Piston and rod of a double-acting gripper cylinder. Heights in mm from the piston's underside, at rest on its rear stop.

- Hard-anodised bore 24.975; rod hole 12.005 in a wall that starts at 40.5. Stroke 15.
- Carries a seal 25 × 19 × 2.1, a split ring magnet 24 × 16 × 2 and a rubber stop ring 18 × 11 × 2 that meets the wall.
- Air enters from below through a gallery whose edge ends at 3.64; the seal must rest above it.
- Spring, 19.9 inside, needs 33 of length under the wall.
- The rod's seal sits between 41.5 and 43.7 and needs unbroken rod.
- A 3 × 11.8 roller crosses the rod at 49.5. Two lever forks, 5.8 thick together, ride on it and, as they swing, reach up to 5.3 below its centre.
- Roof over the rod at 69.2.
- 8 bar; side push up to 170 N; 3,000 a year.

Everything but the fork end is round, so piston and rod are turned as one piece from 6061 bar, which keeps them in line. Hard anodising makes the sliding skin and leaves 0.05 mm of play in bore and rod hole.

The spring limits the piston to 7.5 mm. The magnet goes lowest, over a 23 mm skirt that lets air past. The seal's groove starts at 4 mm, just above the gallery. A 19 mm collar centres the spring and ends at 23.5, so the 2 mm stop ring on it meets the wall after exactly 15 mm.

The rod's end has a 6 mm slit for the forks. It is 9.2 mm deep and stops at 43.8, just clear of the rod seal. The roller is pressed into a 2.97 mm hole. The rod ends at 53 mm, which leaves 1.2 under the roof at full stroke.

The model, in build123d:

```python
"""Piston."""

import math
from build123d import *

EDGE = 0.3
BORE = 25
RECESS_DEPTH = 3
LEAD_ANGLE = 30
WALL_Z = 50.5
ROD_HOLE = 12.03  # for a rod that is 12 f9 once anodised
CIRCLIP_T = 1.2
CAP_H = 4.8
CAP_PAD_H = 1
CAP_Z = RECESS_DEPTH + CIRCLIP_T
PISTON_Z = CAP_Z + CAP_H + CAP_PAD_H
PISTON_STROKE = 15
PISTON_D, PISTON_H, ROD_D = BORE - 0.1, 7.5, ROD_HOLE - 0.1  # the anodising takes 0.05 of each play
SKIRT_D = 23  # under the magnet; the air passes round it
MAGNET_BORE = 16
MAGNET_GROOVE_W, MAGNET_GROOVE_Z = 2.15, 0.9
SEAL_GROOVE_D, SEAL_GROOVE_W, SEAL_GROOVE_Z = 19, 2.5, 4  # for a double-acting pneumatic piston seal 25 x 19 x 2.1
BUMPER_BORE = 11
BUMPER_H = 2
COLLAR_D = 19  # centres the spring and carries the bumper
COLLAR_TOP = WALL_Z - PISTON_STROKE - BUMPER_H - PISTON_Z
NEEDLE_HOLE = 2.97
NEEDLE_Z = 59.5
FORK_W, FORK_DEPTH, ROD_NOSE, ROD_LEAD = 6, 9.2, 3.5, 1  # the rod's slit end
ROD_L = NEEDLE_Z + ROD_NOSE - PISTON_Z
UNDER_TOP = (Align.CENTER, Align.CENTER, Align.MAX)

nose = ROD_LEAD * math.tan(math.radians(LEAD_ANGLE))
with BuildPart() as piston:
    with BuildSketch(Plane.XZ):
        Polygon((0, 0), (SKIRT_D / 2 - EDGE, 0), (SKIRT_D / 2, EDGE), (SKIRT_D / 2, MAGNET_GROOVE_Z),
                (PISTON_D / 2, MAGNET_GROOVE_Z), (PISTON_D / 2, PISTON_H - EDGE),
                (PISTON_D / 2 - EDGE, PISTON_H), (COLLAR_D / 2, PISTON_H), (COLLAR_D / 2, COLLAR_TOP - EDGE),
                (COLLAR_D / 2 - EDGE, COLLAR_TOP), (ROD_D / 2, COLLAR_TOP), (ROD_D / 2, ROD_L - ROD_LEAD),
                (ROD_D / 2 - nose, ROD_L), (0, ROD_L), align=None)
        for d, z, w in ((SEAL_GROOVE_D, SEAL_GROOVE_Z, SEAL_GROOVE_W), (MAGNET_BORE, MAGNET_GROOVE_Z, MAGNET_GROOVE_W),
                        (BUMPER_BORE, COLLAR_TOP, BUMPER_H)):
            with Locations((d / 2, z)):
                Rectangle(BORE, w, align=Align.MIN, mode=Mode.SUBTRACT)
    revolve(axis=Axis.Z)
    with Locations((0, 0, ROD_L)):  # the fork that takes both levers
        Box(ROD_HOLE, FORK_W, FORK_DEPTH, align=UNDER_TOP, mode=Mode.SUBTRACT)
    with Locations((0, 0, NEEDLE_Z - PISTON_Z)):
        Cylinder(NEEDLE_HOLE / 2, ROD_HOLE, rotation=(90, 0, 0), mode=Mode.SUBTRACT)

result = piston.part
```
